- Holds a presence radar in a robot's leaning head, looking out to the right and 20 degrees down.
- Datum: inner face of the head's rear cover; x to the right, y up the cover, z towards the screen.
- Radar: 36 × 18 × 11, 8 g. Centre of its front rim at (119.5, 0, 23). It looks along (0.940, −0.321, −0.117), and its 36 mm side lies along (0, −0.342, 0.940).
- Two sockets, 11 × 6, stand 8 mm out of its back, 10 mm either side of centre. Both take plugs.
- Cover: 3 mm plastic, with 3.4 mm holes at x = 111, y = −5 and 25.
- Head: side wall at x = 124.5, front wall at z = 48.
- Keep the front 4 mm of the radar clear.
- Dry, indoors. 200 a year.

The radar is tilted two ways against the cover it stands on. A mould for that would need slides, and a bent bracket would need awkward angles. At 200 a year I print the seat in PA12, foot down, and the pocket comes out at the right angle.

The pocket has 1.6 mm walls and 0.2 mm of play. It grips the rear 6 mm of the radar's 11, so the pocket leaves the front 5 mm free. The foot has to keep back too. The radar's corner nearest the cover starts at x = 119.5 − 9 × 0.342 = 116.4. A foot centred on the cover's holes at x = 111 would reach out to 115.5 and stand beside that corner from 1 mm behind the front rim, which misses the 4 mm to be kept clear by 3. So I centre the foot at x = 107: it reaches out to 111.5 and starts 5 mm behind the rim. I ask the cover's designer to move the two holes 4 mm inward to match, from x = 111 to 107. That must be settled before this is made: on the cover as it stands, the screws would miss the inserts. Two 12 × 7 openings in the pocket's floor let the sockets through with 0.5 mm all round.

The foot is 39 × 9 and 10 high. Its two screw points are 30 apart, one on each side of the pocket. Each has a 4 mm bore, 6.5 deep, for a heat-set M3 insert, because threads cut in nylon would wear when the cover is serviced. The radar weighs 8 g, so glue holds it in the pocket.

The part in CadQuery (millimetres):

```python
"""Right radar seat. The origin lies in the screen's face: the cover's inner face, the brief's z = 0, is at z = -51 here."""

import cadquery as cq

SOCKET_H = 8  # how far plug sockets stand out of the bought units
HEAD_D = 54
HEAD_TILT = 20
WALL = 3
INSERT_D = 4
RADAR = (36, 18, 11)
RADAR_PORT = 10
RADAR_SOCKET = (11, 6)
RADAR_DIP = HEAD_TILT  # the radar looks down by this
RADAR_SIDE = (119.5, 0, -28)
CRADLE_WALL, CRADLE_PLAY, CRADLE_DEPTH = 1.6, 0.2, 6  # the pocket of a radar's seat
CRADLE_FOOT_W, CRADLE_PITCH, CRADLE_BORE = 9, 30, 6.5
SIDE_FOOT = (107, 10, 10)  # far enough in to keep the radar's front 4 mm clear; the cover's holes must move from 111 to match
UP = (True, True, False)


def radar_aim(at, bearing):
    """A radar's place in the head: its long side is level, and it looks along its -z, so many degrees left of straight ahead and a little down."""
    return (
        cq.Location(at)
        * cq.Location((0, 0, 0), (1, 0, 0), HEAD_TILT - 90)
        * cq.Location((0, 0, 0), (0, 0, 1), bearing)
        * cq.Location((0, 0, 0), (1, 0, 0), 90 - RADAR_DIP)
    )


aim = cq.Workplane(cq.Plane(radar_aim(RADAR_SIDE, -90)))
foot = SIDE_FOOT
turn = 90

(x, y, high), (w, h, back) = foot, RADAR
w, h = w + 2 * CRADLE_PLAY, h + 2 * CRADLE_PLAY
sole = cq.Workplane("XY", origin=(x, y, WALL - HEAD_D)).transformed(rotate=(0, 0, turn))

cradle = aim.workplane(offset=back - CRADLE_DEPTH).box(
    w + 2 * CRADLE_WALL, h + 2 * CRADLE_WALL, CRADLE_DEPTH + CRADLE_WALL, centered=UP
)
pocket = aim.workplane(offset=-back).box(w, h, 2 * back, centered=UP)
sockets = (
    aim.workplane(offset=back)
    .rarray(2 * RADAR_PORT, 1, 2, 1)
    .box(RADAR_SOCKET[0] + 1, RADAR_SOCKET[1] + 1, 2 * SOCKET_H, centered=UP)
)
inserts = sole.rarray(CRADLE_PITCH, 1, 2, 1).circle(INSERT_D / 2).extrude(CRADLE_BORE)  # heat-set inserts M3

result = (
    sole.slot2D(CRADLE_PITCH + CRADLE_FOOT_W, CRADLE_FOOT_W)
    .extrude(high)
    .union(cradle)
    .cut(pocket)
    .cut(sockets)
    .cut(inserts)
)
```
